- Leads 26 l/s of seawater from a hull's bottom to its pump, and carries motor, shaft cartridge and two servos on its dry side.
- Datum: shaft axis at the stern tunnel's front wall; x aft along the shaft, z up. The shaft falls 3° aft.
- Bottom, measured level: floor 51 below datum; opening 126 x 70 centred 93 forward. Six M4 grate screws, 24, 93 and 160 forward, 44 off centre.
- Wall: 3 thick. Pump spigot 78, to x −12; four M5 at y, z ±32.5; two M20 x 1.5 rod ports at (y, z) −55, −29 and 56, 24.
- Cartridge: 30 diameter, x −132 to −97, ending in 22 mm seals; two M4 at y ±26. Shaft 12.
- Motor: four M4 on a 76 circle at x −132.
- Servo plates: M4 pairs 30 apart, aft from (−84, −58, −7) and (−88, 79, −18).
- Shaft thrust 600 N. 300 a year.

A curved waterway must hold three precise faces in line. Welding it from sheet would distort them, and milling can't reach the bend. I investment-cast it in A356 round soluble cores, then machine the base, wall flange and motor flange. Powder coat protects it from seawater.

The passage stays 70 wide and changes from a near-rectangle at the hull to the round pump bore. Its walls are 4 mm. The wall flange is 8 mm, but 17 round the pump, where the M5 threads need depth.

The shaft's boss is faired into the stream. Inside, it is hollow, tapering from 20 to 14 mm: this avoids a thick lump in the casting, leaves 1 mm round the shaft, and the 20 mm mouth stops the 22 mm seals from walking out. Ribs 8 mm thick above and below tie the boss to the motor flange, and feed it with metal during casting.

Lugs and two pillars bring the servo threads to their places, so the servos need no bracket on the hull.

The model, in CadQuery:

```python
"""Intake duct."""

import math
import cadquery as cq

WALL = 3
KEEL_Z = 20
DRAFT = 3
JET_X, JET_Z = 1210, 74  # middle of the pump bore on the tunnel's front wall
LARGE_THREAD = 20
PITCH = {4: 0.7, 5: 0.8}
LEAD = 0.5  # lead-in chamfers
BORE = 70
INTAKE_X = 1117
INTAKE_L = 126
DUCT_WALL, BASE_HALF, BASE_LAND, BASE_T, BASE_LUG_W, BASE_BOSS_H, DUCT_TAP_L = 4, 52, 19, 5, 12, 15, 10
BASE_SCREWS = [(INTAKE_X + x, side * 44) for x in (-67, 0, 69) for side in (-1, 1)]
DUCT_ROWS = [((1048, 19), (1180, 19), 7), ((1096, 50), (1182, 27), 5), ((1132, 82), (1186, 33), 3.5), ((1166, 104), (1192, 37), 2.5), ((1190, 109), (1199, 39), 2.1)]
TIE_OFFSET = 32.5
DUCT_FLANGE_T = 17
DUCT_PAD, DUCT_PAD_Z = (40, 11), -41.5
DUCT_PLATE, DUCT_PLATE_T = [(-50, -47), (40, -47), (73, 14), (73, 34), (30, 57), (-22, 57), (-46, 36), (-72, -22), (-72, -39)], 8
SPIGOT_D = 78
SPIGOT_X = -12
BOSS_X, BOSS_D, BOSS_FLANGE_T, BOSS_NOSE_X, SHAFT_HOLE = -132, 38, 8, -48, 14
BOSS_HOLLOW_D, BOSS_THROAT_X, BOSS_RIB_T = 20, -54, 8  # the boss is cast hollow and fed through its ribs; the hollow's rim keeps the seals in
FLANGE_FLATS = 66
FLANGE_PCD = 76
CARTRIDGE_D = 30
CARTRIDGE_TO = -97
CARTRIDGE_SCREW_Y = 26
PIVOT_L = 6
STEER_ARM = 50
STEER_ROD_Z = -29
BUCKET_LUG_Y = 48
BUCKET_SWING = 70
BUCKET_CRANK = 30
BUCKET_ARM, BUCKET_ARM_ANGLE = 25, 123  # its servo's arm ends near dead centre, and there holds 1.9 times its torque
SERVO_X = -62
SERVO_ARM = 30
SERVO_ARM_Z = 18.4
BALL_W = 7
ROD_PORT_AT = [(-55, -29), (56, 24)]
SERVO_PLATE_HOLES = [(-22, -22), (8, -22)]
Y, Z = cq.Vector(0, 1, 0), cq.Vector(0, 0, 1)
SIDES = PORT, STARBOARD = -1, 1


def sin(degrees):
    return math.sin(math.radians(degrees))


def cos(degrees):
    return math.cos(math.radians(degrees))


def tan(degrees):
    return math.tan(math.radians(degrees))


def make_turned(*outline):
    """A closed (r, z) outline, revolved about z."""
    return cq.Workplane("XZ").polyline(outline).close().revolve(360, (0, 0, 0), (0, 1, 0))


def make_turned_along_x(*outline):
    """A closed (x, r) outline, revolved about x."""
    return cq.Workplane("XY").polyline(outline).close().revolve(360, (0, 0, 0), (1, 0, 0))


def tapped(d, depth):
    """The room of a blind tapped hole under z = 0, with its tap drill and that drill's point."""
    core, drilled = (d - PITCH[d]) / 2, depth + 3 * PITCH[d]
    return make_turned((0, 0), (d / 2, 0), (d / 2, -depth), (core, -depth), (core, -drilled), (0, -drilled - core / tan(59))).val()


def rounded_rect(length, width, radius):
    return cq.Sketch().rect(length, width).vertices().fillet(radius)


JET = cq.Location((JET_X, 0, JET_Z), (0, 1, 0), DRAFT)  # x aft along the shaft, from the tunnel's front wall

FLOOR_Z = KEEL_Z + WALL
TIES = [(a * TIE_OFFSET, b * TIE_OFFSET) for a in (-1, 1) for b in (-1, 1)]
FLANGE_HOLES = [(FLANGE_PCD / 2 * cos(a), FLANGE_PCD / 2 * sin(a)) for a in range(45, 360, 90)]
CARTRIDGE_HOLES = [(side * CARTRIDGE_SCREW_Y, 0) for side in SIDES]
BALL_Z = SERVO_ARM_Z + BALL_W / 2  # of a servo's rod end, above its ears
CRANK_ANGLE = 90 + BUCKET_SWING / 2
CRANK_X, CRANK_Z = BUCKET_CRANK * cos(CRANK_ANGLE), BUCKET_CRANK * sin(CRANK_ANGLE)
ARM_TIP_X, ARM_TIP_Z = BUCKET_ARM * cos(BUCKET_ARM_ANGLE), BUCKET_ARM * sin(BUCKET_ARM_ANGLE)
STEER_SERVO_Z = STEER_ROD_Z + BALL_Z
BUCKET_SERVO_Y = BUCKET_LUG_Y + PIVOT_L + BALL_W / 2 + BALL_Z
STEER_HOLES = [(SERVO_X + x, -STEER_ARM - SERVO_ARM - y) for x, y in SERVO_PLATE_HOLES]  # (x, y)
BUCKET_HOLES = [(SERVO_X + CRANK_X - ARM_TIP_X + x, CRANK_Z - ARM_TIP_Z + z) for x, z in SERVO_PLATE_HOLES]  # (x, z)
BASE_SEATS = [JET.inverse * cq.Location((x, y, FLOOR_Z), (1, 0, 0), 180) for x, y in BASE_SCREWS]
BUCKET_SEATS = [cq.Location((x, BUCKET_SERVO_Y, z), (1, 0, 0), -90) for x, z in BUCKET_HOLES]
TIE_SEATS = [cq.Location((-WALL, y, z), (0, 1, 0), 90) for y, z in TIES]


def duct_edge(roof, floor, fullness, grow, side):
    """Half a section of the intake, from its floor round one side to its roof."""
    middle, chord = (roof + floor) * 0.5, roof - floor
    points = []
    for k in range(13):
        a, b = -cos(15 * k), sin(15 * k)
        reach = (abs(a) ** fullness + abs(b) ** fullness) ** (1 / fullness)
        slant = chord.Length / BORE if a > 0 else 1  # the roof meets the first sections at a shallow angle
        points.append(middle + chord.normalized() * (a / reach * (chord.Length / 2 + grow * slant)) + Y * (side * b / reach * (BORE / 2 + grow)))
    return cq.Edge.makeSpline(points, tangents=[Y * side, Y * -side], parameters=list(range(13)))


def duct_body(grow):
    """The water's way from the keel to the pump, in the pump's frame."""

    def inside(x, z):
        return cq.Vector(*(JET.inverse * cq.Location((x, 0, z))).toTuple()[0])

    rows = [(inside(*roof), inside(*floor), fullness) for roof, floor, fullness in DUCT_ROWS] + [(Z * (BORE / 2), Z * (-BORE / 2), 2)]
    halves = [[duct_edge(*row, grow, side) for row in rows] for side in SIDES]
    faces = []
    for edges in halves:
        half = cq.Solid.makeLoft([cq.Wire.assembleEdges([edge]) for edge in edges])
        faces += [face for face in half.Faces() if face.geomType() == "BSPLINE"]  # the wall without its flat ends
    for end in (0, -1):
        faces.append(cq.Face.makeFromWires(cq.Wire.assembleEdges([half[end] for half in halves])))
    return cq.Workplane(obj=cq.Solid.makeSolid(cq.Shell.makeShell(faces)).fix())


DUCT_FLOOR = cq.Plane(JET.inverse * cq.Location((INTAKE_X, 0, FLOOR_Z)))
CARTRIDGE_FLOOR = CARTRIDGE_TO + 0.5


def duct_boss():
    """Carries the shaft through the roof, faired into the stream."""
    return make_turned_along_x((BOSS_X, 0), (BOSS_NOSE_X, 0), (BOSS_NOSE_X, SHAFT_HOLE / 2 + 3), (CARTRIDGE_TO + 5, BOSS_D / 2), (BOSS_X, BOSS_D / 2))


def duct_block():
    """The outside of the casting."""
    floor = cq.Workplane(DUCT_FLOOR)
    wall = cq.Workplane("YZ", origin=(-WALL, 0, 0))
    duct = (
        duct_body(DUCT_WALL)
        .intersect(cq.Workplane("YZ", origin=(-WALL - DUCT_FLANGE_T / 2, 0, 0)).rect(400, 400).extrude(-400))
        .intersect(floor.workplane(offset=BASE_T / 2).rect(400, 400).extrude(200))
    )
    duct = duct.union(floor.placeSketch(rounded_rect(INTAKE_L + 2 * BASE_LAND, 2 * BASE_HALF, 8)).extrude(BASE_T))
    # lugs for the grate's screws
    lugs = (
        cq.Sketch()
        .push([(x - INTAKE_X, 0) for x, y in BASE_SCREWS if y > 0])
        .rect(BASE_LUG_W, 2 * BASE_HALF - 3)
        .reset()
        .vertices()
        .fillet(4)
    )
    duct = duct.union(floor.placeSketch(lugs).extrude(BASE_BOSS_H))
    # flange on the tunnel's wall
    plate = cq.Sketch().polygon([*DUCT_PLATE, DUCT_PLATE[0]]).vertices().fillet(10)
    duct = duct.union(wall.placeSketch(plate).extrude(-DUCT_PLATE_T))
    # block for the socket and the tie screws
    block = rounded_rect(SPIGOT_D + 8, SPIGOT_D + 8, SPIGOT_D / 2 + 4 - TIE_OFFSET)
    duct = duct.union(wall.placeSketch(block).extrude(-DUCT_FLANGE_T))
    # pad for the gate
    duct = duct.union(wall.center(0, DUCT_PAD_Z).rect(*DUCT_PAD).extrude(-DUCT_FLANGE_T))
    # fills the lip
    duct = duct.union(floor.center(INTAKE_L / 2 + 7, 0).rect(18, BORE + 2).extrude(20))
    # joins the last lugs to the flange
    duct = duct.union(floor.center(INTAKE_L / 2 + BASE_LAND - 6, 0).rect(10, SPIGOT_D + 10).extrude(BASE_BOSS_H))
    # flange for the bearing housing and motor
    duct = duct.union(cq.Workplane("YZ", origin=(BOSS_X, 0, 0)).placeSketch(rounded_rect(FLANGE_FLATS, FLANGE_FLATS, 6)).extrude(BOSS_FLANGE_T))
    # its foot on the roof
    duct = duct.union(
        cq.Workplane("XY", origin=(BOSS_X + 2, 0, 2 - FLANGE_FLATS / 2 - 18))
        .box(BOSS_FLANGE_T - 2, FLANGE_FLATS - 14, 18, centered=(False, True, False))
    )
    # ribs over and under the shaft's boss
    duct = duct.union(
        cq.Workplane("XZ")
        .polyline([(BOSS_X + 3, -46), (-80, -30), (-62, 12), (BOSS_X + 3, FLANGE_FLATS / 2 - 2)])
        .close()
        .extrude(BOSS_RIB_T / 2, both=True)
    )
    # lugs for the steering servo
    steer = cq.Workplane("XY", origin=(0, 0, STEER_SERVO_Z))
    duct = duct.union(steer.pushPoints(STEER_HOLES).circle(5).extrude(-8))
    duct = duct.union(steer.pushPoints([(x, y + 22) for x, y in STEER_HOLES]).rect(10, 44).extrude(-8))
    # pillars for the bucket servo
    duct = duct.union(cq.Workplane("XZ", origin=(0, BUCKET_SERVO_Y, 0)).pushPoints(BUCKET_HOLES).circle(5.5).extrude(56))
    return duct.union(duct_boss())


def duct_passage():
    return duct_body(0).cut(duct_boss())


duct = duct_block().cut(duct_passage())

# the cartridge's bore, the boss's hollow and the shaft's hole
duct = duct.cut(
    make_turned_along_x(
        (BOSS_X, 0),
        (BOSS_X, CARTRIDGE_D / 2 + LEAD),
        (BOSS_X + LEAD, CARTRIDGE_D / 2),
        (CARTRIDGE_FLOOR, CARTRIDGE_D / 2),
        (CARTRIDGE_FLOOR, BOSS_HOLLOW_D / 2),
        (BOSS_THROAT_X, SHAFT_HOLE / 2),
        (BOSS_NOSE_X + 1, SHAFT_HOLE / 2),
        (BOSS_NOSE_X + 1, 0),
    )
)

# the spigot's socket
duct = duct.cut(
    make_turned_along_x(
        (SPIGOT_X, 0),
        (SPIGOT_X, SPIGOT_D / 2),
        (-WALL - 2 * LEAD, SPIGOT_D / 2),
        (-WALL, SPIGOT_D / 2 + 2 * LEAD),
        (-WALL, 0),
    )
)

duct = duct.cut(cq.Workplane("YZ").pushPoints(ROD_PORT_AT).circle(LARGE_THREAD / 2).extrude(-WALL - DUCT_PLATE_T))
duct = duct.cut(cq.Workplane("YZ", origin=(BOSS_X, 0, 0)).pushPoints(FLANGE_HOLES + CARTRIDGE_HOLES).circle(2).extrude(BOSS_FLANGE_T))
duct = duct.cut(cq.Workplane("XY", origin=(0, 0, STEER_SERVO_Z)).pushPoints(STEER_HOLES).circle(2).extrude(-BOSS_FLANGE_T))

for seat in BASE_SEATS + BUCKET_SEATS:
    duct = duct.cut(tapped(4, DUCT_TAP_L).moved(seat))
for seat in TIE_SEATS:
    duct = duct.cut(tapped(5, DUCT_TAP_L + 1).moved(seat))

result = duct
```
